The input gear of a planetary reducer carries 1.27 N m at 3,000 rpm, both ways, from a hub to three planets; 400 a year. The hub ends in a nose only 13 across, with an 8 H6 bore 9.5 deep. Taking its end face as zero, the planets (27 teeth, module 0.6, 20 degrees, no shift) lie from 1.6 to 11.6 beyond it with 0.1 of float each way, their axes at radius 13.5. The space between them is closed by a wall at 13.2. The fixed ring has 72 teeth and the stage must give 5:1.

From 5 = 1 + 72 / z the sun has 18 teeth, 12 across the tips. Each tooth in mesh carries 1,270 / 5.4 / 3 = 78 N, but every one meets a planet 3 × (1 − 1/5) = 2.4 times a turn, so the teeth are case-hardened 16MnCr5.

A 13 mm nose has no wall to spare for a key or a cross pin, so a press fit alone drives it. The shank is ground to 8.03 h6. At the loosest, 0.012 of interference over about 7.4 mm of grip holds some 7 N m at a friction of 0.1, over five times the torque.

Shank and neck, 8 and 9.2, both stay within the root circle of 9.3, so the hob can run out over them. The neck is 1.2 long and seats on the hub's end. The teeth are 10.6 wide and overlap the planets at both ends of their float. A small relief at the shoulder lets it seat squarely.

The part in FreeCAD (millimetres):

```python
"""Sun."""

import FreeCAD as App
import Part
from FreeCAD import Vector
from math import acos, cos, degrees, dist, pi, radians, sin, sqrt, tan

LEAD = 0.5
RELIEF_W, RELIEF = 1.1, 0.4  # undercut at a ground shoulder: width, diameter less
PRESSURE = 20
STAGE_BACKLASH = 0.015
STAGE_M = 0.6
SUN_Z = 18
SUN_SHANK_D = 8
SUN_PRESS = 0.03  # the largest interference, h6 in H6; this fit alone carries the motor's torque
SUN_SHANK_L = 9
SUN_NECK_D = 9.2
SUN_NECK_L = 1.2
SUN_W = 10.6


def polar(r, angle):
    return Vector(r * cos(radians(angle)), r * sin(radians(angle)), 0)


def chamfered(corners):
    """The points (diameter, z) of a half section whose corners are (diameter, z) or (diameter, z, chamfer)."""
    points = []
    for k, (d, z, *size) in enumerate(corners):
        for other in (corners[k - 1], corners[(k + 1) % len(corners)]) if size else ():
            share = size[0] / dist((d / 2, z), (other[0] / 2, other[1]))
            points.append((d + (other[0] - d) * share, z + (other[1] - z) * share))
        if not size:
            points.append((d, z))
    return points


def half_section(corners):
    points = [Vector(d / 2, 0, z) for d, z in chamfered(corners)]
    return Part.Face(Part.makePolygon(points + points[:1]))


def undercut(d, z, way=1):
    """The corners of the relief in a seat whose shoulder is at z, from the shoulder on."""
    return [(d - RELIEF, z), (d - RELIEF, z + way * RELIEF_W), (d, z + way * RELIEF_W)]


def pitch_d(module, teeth):
    return module * teeth


def flank(module, teeth, backlash):
    """One flank from root to tip, as (radius, degrees from the tooth's middle)."""
    r = pitch_d(module, teeth) / 2
    pressure = radians(PRESSURE)
    base = r * cos(pressure)
    below, above = 1.25, 1
    root, tip = r - module * below, r + module * above
    half = pi / 2 / teeth - backlash / (2 * r) + tan(pressure) - pressure
    first, last = (sqrt(max(v / base, 1) ** 2 - 1) for v in (root, tip))
    rolls = [sqrt(first**2 + (last**2 - first**2) * k / 4) for k in range(5)]
    points = [(base * sqrt(1 + t * t), degrees(half - t + acos(1 / sqrt(1 + t * t)))) for t in rolls]
    return [(root, points[0][1])] * (root < base) + points


def toothed(module, teeth, backlash):
    """The outline of a gear, with a tooth on +x."""
    side = flank(module, teeth, backlash)
    (root, foot), (tip, land), step = side[0], side[-1], 360 / teeth
    tooth = []
    for hand in (-1, 1):
        points = [polar(r, hand * a) for r, a in side]
        tooth.append(Part.Arc(*points[-5::2]).toShape())
        if len(points) > 5:
            tooth.append(Part.LineSegment(*points[:2]).toShape())
    tooth.append(Part.Arc(polar(tip, -land), polar(tip, 0), polar(tip, land)).toShape())
    tooth.append(Part.Arc(polar(root, foot), polar(root, step / 2), polar(root, step - foot)).toShape())
    edges = [edge.rotated(Vector(0, 0, 0), Vector(0, 0, 1), k * step) for k in range(teeth) for edge in tooth]
    return Part.Face(Part.Wire(Part.sortEdges(edges)[0]))


SUN_SECTION = [
    (0, -SUN_SHANK_L), (SUN_SHANK_D + SUN_PRESS, -SUN_SHANK_L, LEAD), *undercut(SUN_SHANK_D + SUN_PRESS, 0, -1)[::-1],
    (SUN_NECK_D, 0), (SUN_NECK_D, SUN_NECK_L), (0, SUN_NECK_L)]

shank = half_section(SUN_SECTION).revolve(Vector(0, 0, 0), Vector(0, 0, 1), 360)
gear = toothed(STAGE_M, SUN_Z, STAGE_BACKLASH).translated(Vector(0, 0, SUN_NECK_L)).extrude(Vector(0, 0, SUN_W))
sun = shank.fuse(gear).removeSplitter()

result = sun
Part.show(result)
```
